Twenty cables lie in the notches of a comb, and a strip across them must grip every one, the middle ones included.
- Comb: face 122 × 7.5 mm, with M3 threads 6 mm deep at 56.5 mm either side of its middle. There is no room for screws between the cables.
- Eighteen leads stand 0.3 mm proud of the face, two thicker cables 0.4 mm.
- Pressed flush, each pushes back with about 5 N: 100 N in all.
- The strip must not overhang the comb, since cables bend away on both sides.
- It is opened whenever a lead is changed. Ten a year.

With screws only at the ends, the strip is a beam on a 113 mm span, and its depth decides whether the middle leads are held. At 8 mm deep and 7.5 mm wide, 100 N spread along it bends it by 0.09 mm, so the leads keep most of their 0.3 mm squeeze. At 4 mm deep it would be an eighth as stiff, and the middle leads would lose most of their squeeze.

In plan it matches the comb, 122 × 7.5 mm, with its corners rounded to R2.5. The underside is plain, because the notches already set the squeeze. Two 3.4 mm holes take M3 × 12 screws, which have 4 mm of thread in the comb.

It is milled from 6061-T6, then tumbled to take the sharp edges off next to the leads, and anodised.

The part in OpenSCAD (millimetres):

```openscad
// Clamp strip.

$fn = 96;

clearance_3 = 3.4;
comb_l = 122;
comb_t = 7.5;
strip_screw_row = 56.5;
strip_r = 2.5;
strip_t = 8;
eps = 0.01;

// A hole down from z = 0.
module bore(d, depth) {
    translate([0, 0, -depth - eps])
        cylinder(d = d, h = depth + 2 * eps);
}

module rounded_rectangle(x, y, r) {
    offset(r = r)
        square([x - 2 * r, y - 2 * r], center = true);
}

difference() {
    translate([0, 0, -strip_t])
        linear_extrude(height = strip_t)
            rounded_rectangle(comb_t, comb_l, strip_r);

    for (y = [-strip_screw_row, strip_screw_row])
        translate([0, y, 0])
            bore(clearance_3, strip_t);
}
```
